- Keeps spray out of the joint between the two body shells of a washing drone, across the nose or the tail.
- Lower shell: a straight groove 2.6 mm wide and 2.2 mm deep, open at the top. Both its ends run out into the arms' openings.
- Upper shell: a flat flange that closes down on the groove's rim.
- At each end of the groove an arm leaves at 45° in a rubber sleeve of 42 mm, which the shells' openings squeeze to 40.4 mm. On the groove's centre line the two squeezed sleeves are 202.9 mm apart. No gap may remain there.
- The shells are thin plastic held by a few screws, so the closing force must be small.
- The joint is opened for service and must seal again. 0 to 50 °C.
- Needed: 120 a year.

A soft seal suits thin shells, so this is closed-cell foam: it yields under little force and doesn't soak up water.

The strip is 3 mm high in a 2.2 mm groove, a squeeze of 27 %. The shells then meet solid on the groove's rim, so the screws can't crush it further. It is 2 mm wide, which leaves 0.3 mm on each side for the foam to spread.

At 204 mm it is 1.1 mm longer than the space between the squeezed arm sleeves. The rubber presses each end of the foam back by about 0.6 mm on the centre line. Cut square, the end meets the slanting sleeve over 1.6 mm of its 2 mm width, and so closes the corner where three parts meet.

It is a plain rectangle cut from 3 mm sheet, with no tool to pay for. An adhesive back holds it in the groove while the shells are apart.

The part in CadQuery (millimetres):

```python
"""Hull gasket."""

import math
import cadquery as cq

GROMMET_D = 42
HULL_L = 270
STRIP_W = 2
STRIP_INSET = 5
GASKET_T = 3

PORT_OFFSET = GROMMET_D / math.sqrt(2) - 1.5
HULL_STRIP_X = HULL_L / 2 - STRIP_INSET
HULL_STRIP_Y = round(HULL_STRIP_X - PORT_OFFSET)

result = cq.Workplane("XY").rect(STRIP_W, 2 * HULL_STRIP_Y).extrude(GASKET_T)
```
